- Covers the upright motor on a robot's turret against dust, splashes and knocks (IP54).
- Datum: the motor's axis and the turret's flat pad. A rubber gasket, 1.25 mm when squeezed, lies on the pad.
- The motor is 130 mm square, its corners cut off flat 65 mm from the axis, up to 104 mm above the pad, then about 99 mm round up to 139 mm.
- Its two sockets look toward -X. They reach 87 mm from the axis, lie within ±27 mm in Y, and end 133 mm above the pad. Their cables come up from below.
- The pad has M5 threads at (±25, ±85) mm.
- A fitter must be able to lift it off upward with the motor in place.
- Volume: 300 a year.

The motor gives the shape: a rounded box 152 mm wide, drawn out to 106 mm from the axis on the socket side. It is sand cast in A356 over a core with its mouth down, which suits 300 a year and stands knocks. Walls and top are 5 mm. Both skins have 1.5° of draft, and that is what sets the width: where the square part of the motor ends, about 3 mm is left beside it. The hood is 150 mm high, which leaves 7 mm over the encoder.

A foot of 68 x 188 mm carries the four screws outside the walls, so a key reaches them from straight above and no hole opens into the hood. The foot is 9.5 mm thick and spot-faced to 8 under the heads. That is stiff enough to squeeze a rubber gasket evenly. The top edge is rounded by 22 mm. Only the joint face, the screw holes and their seats are machined.

The part in CadQuery (millimetres):

```python
"""J1 hood. The origin is on the motor's axis in the joint face, which the gasket holds 1.25 mm above the turret's pad."""

import math
import cadquery as cq

STOCK = 2.5  # on cast faces that are machined
DRAFT = 1.5
CAP_WALL = 5
HOOD_HIGH = 150
HOOD = ((46, 46, 30), (-46, 46, 30), (-82, 22, 24), (-82, -22, 24), (-46, -46, 30), (46, -46, 30))
THICK = 8  # under the screws' heads
SUNK = 3
SCREW_HOLE, SCREW_SEAT = 5.5, 10  # M5


def corners(x, y):
    return (x, y), (-x, y), (-x, -y), (x, -y)


def oblong(w, h, r, x=0, y=0):
    return tuple((x + u, y + v, r) for u, v in corners(w / 2 - r, h / 2 - r))


def grown(circles, by):
    return tuple((x, y, r + by) for x, y, r in circles)


def taut(z, circles):
    """The outline of a band that lies taut round the circles."""
    pairs = list(zip(circles, (*circles[1:], circles[0])))
    normals = [math.atan2(b[1] - a[1], b[0] - a[0]) - math.acos((a[2] - b[2]) / math.dist(a[:2], b[:2])) for a, b in pairs]
    on = lambda c, t: (c[0] + c[2] * math.cos(t), c[1] + c[2] * math.sin(t))
    outline = cq.Workplane("XY", origin=(0, 0, z)).moveTo(*on(circles[0], normals[-1]))
    for (a, b), come, go in zip(pairs, (normals[-1], *normals), normals):
        sweep = (go - come) % math.tau
        outline = outline.threePointArc(on(a, come + sweep / 2), on(a, go)).lineTo(*on(b, go))
    return outline.close()


def drafted(z, circles, high, draft=DRAFT, edge=0):
    """The outline drawn up from that height with draft, its top edge rounded."""
    solid = taut(z, circles).extrude(high, taper=draft)
    return solid.edges(">Z").fillet(edge) if edge else solid


def is_crease(edge):
    """The sharp inside edges of the casting, where the flange meets the hood's walls."""
    c = edge.Center()
    return abs(c.x) < 35 and 75 < abs(c.y) < 77 and -2 < c.z < 10


body = drafted(-STOCK, HOOD, HOOD_HIGH + STOCK, DRAFT, 22)
body = body.union(drafted(-STOCK, oblong(68, 188, 9), THICK + 1.5 + STOCK, 3))
body = body.edges().filter(is_crease).fillet(3)

room = drafted(-STOCK - 3, grown(HOOD, -CAP_WALL), HOOD_HIGH + STOCK + 3 - CAP_WALL, DRAFT, 17)

# joint face
joint = cq.Workplane("XY", origin=(-15, 0, 0)).rect(200, 200).extrude(-(STOCK + 2))

hood = body.cut(room).cut(joint)

# screws
hood = (
    hood.copyWorkplane(cq.Workplane("XY", origin=(0, 0, THICK + SUNK)))
    .pushPoints(corners(25, 85))
    .cboreHole(SCREW_HOLE, SCREW_SEAT, SUNK, THICK + SUNK + 0.5)
)

result = hood
```
